Design the fixed axle of a hub motor that drives a 140 mm wheel on an indoor robot. Measure along it from the tyre's mid-plane, outboard positive. Two 6003 bearings (17 mm bore) occupy +10 to +20 and −22 to −12 mm; a 17 mm lip seal runs at −30 to −23 mm. The motor's stator has a 20 mm bore with a flat 9 mm from its centre, and occupies −3 to +9 mm; a spring washer fills the gap to the outboard bearing. A carrier grips the inboard end from −59 to −37 mm, in a slot 17.1 mm wide, between the slot's flat floor and a screwed clamp. From −37 to −32 mm the axle passes a plate whose slot ends 7.5 mm above the axle's centre. Two cables, 5 and 2.8 mm thick, must reach the stator from inboard without touching anything that turns. The wheel brings 250 N over a sill, the motor 12 N m. Each robot has two: 4,000 a year.

Bearings, seal and stator must share one line, so the axle is turned from C45 bar and its seats are ground between centres. It is 77.7 mm long. The solid outboard end would give the grinder's centre no hold, so it has a 2.5 mm centre hole; for the other centre, the bore's mouth has a 60° chamfer out to 10 mm. In a plain corner the wheel's edge would leave a fillet, and a 6003's inner ring clears only 0.3 mm. So a relief groove, 2 mm wide and 0.2 mm deep, lies on each side of the collar and where the outboard bearing's seat meets the stator's. That leaves 8 mm of seat under each bearing and 9.7 mm under the stator.

The 16.98 mm seats let the outboard bearing slide under its spring washer; the inboard one is bonded against a 21.6 mm collar. The stator presses on at 20.03 mm against the collar's other side, and a milled flat keys it.

The cables enter a 9 mm bore from the inboard end; side by side they need 7.8 mm. Their cores leave by a 6 mm cross hole in the collar, where the axle is thickest.

Two flats, 14 mm apart, stop the axle turning in its carrier. They leave 2.5 mm of wall over the bore, and 2 mm at its chamfered mouth. At the carrier's edge the sill load gives 250 N × 37 mm = 9.3 N m. The flattened, bored section has a modulus of about 380 mm³, so the stress is near 25 MPa.

The model, in CadQuery:

```python
"""Axle."""

import cadquery as cq

PLATE_T = 5
TRACK = 330
BEARING = (17, 35, 10)
BEARING_Z = (10, -22)
AXLE_END, AXLE_FLATS, AXLE_BORE, STATOR_SEAT, AXLE_COLLAR = -58, 14, 9, 20, 21.6
AXLE_SEAT = 16.98
WAVE_WASHER = (17.2, 24, 0.25, 1)  # bore, outside, sheet, working height; 1.72 high when free
STATOR_PRESS = 0.03
ROCKER_X = 128

SIDES = (1, -1)
STATOR_Z, LEAD_HOLE = (-3, BEARING_Z[0] - WAVE_WASHER[3]), (-7.5, 6)
SEAT_FLAT, FLATS_TO = 9, ROCKER_X + PLATE_T - TRACK / 2
CENTRE, MOUTH = (2.5, 5.3, 5.5), 10  # centre hole's diameter, mouth and depth; the bore's mouth
RELIEF = (2, 0.2)  # width and depth


def relief(radius, shoulder, way):
    """The groove in which the grinding wheel runs out, from a seat to its shoulder."""
    width, depth = RELIEF
    return [(radius, shoulder + way * width), (radius - depth, shoulder + way * width), (radius - depth, shoulder)]


def axle_profile():
    """From the outboard end inward."""
    r, end = AXLE_SEAT / 2, BEARING_Z[0] + BEARING[2] - 0.3
    collar, seat = BEARING_Z[1] + BEARING[2], (STATOR_SEAT + STATOR_PRESS) / 2
    return [(r - 0.5, end), (r, end - 0.5), *relief(r, STATOR_Z[1], 1), (seat - 0.3, STATOR_Z[1]), (seat, STATOR_Z[1] - 0.3),
            *relief(seat, STATOR_Z[0], 1), (AXLE_COLLAR / 2, STATOR_Z[0]),
            (AXLE_COLLAR / 2, collar), *relief(r, collar, -1)[::-1], (r, AXLE_END + 1), (r - 0.6, AXLE_END)]


z, d = LEAD_HOLE
profile = axle_profile()
axle = (
    cq.Workplane("XZ")
    .polyline([(0, profile[0][1]), *profile, (0, AXLE_END)])
    .close()
    .revolve(360, (0, 0, 0), (0, 1, 0))
)

# 60 degree seats for the grinder's centres
axle = axle.faces("<Z").workplane().cskHole(AXLE_BORE, MOUTH, 60, depth=z + d / 2 - AXLE_END)
axle = axle.faces(">Z").workplane().cskHole(CENTRE[0], CENTRE[1], 60, depth=CENTRE[2])

# the cables' cores leave here
lead_hole = cq.Workplane("XZ").center(0, z).circle(d / 2).extrude(-AXLE_COLLAR)

flats = (
    cq.Workplane("XY", origin=(0, 0, FLATS_TO))
    .pushPoints([(0, side * (AXLE_FLATS / 2 + 5)) for side in SIDES])
    .rect(20, 10)
    .extrude(-30)
)

# keys the stator
seat_flat = (
    cq.Workplane("XY", origin=(0, SEAT_FLAT + 5, STATOR_Z[0]))
    .rect(20, 10)
    .extrude(BEARING_Z[0] - STATOR_Z[0])
)

result = axle.cut(lead_hole).cut(flats).cut(seat_flat)
```
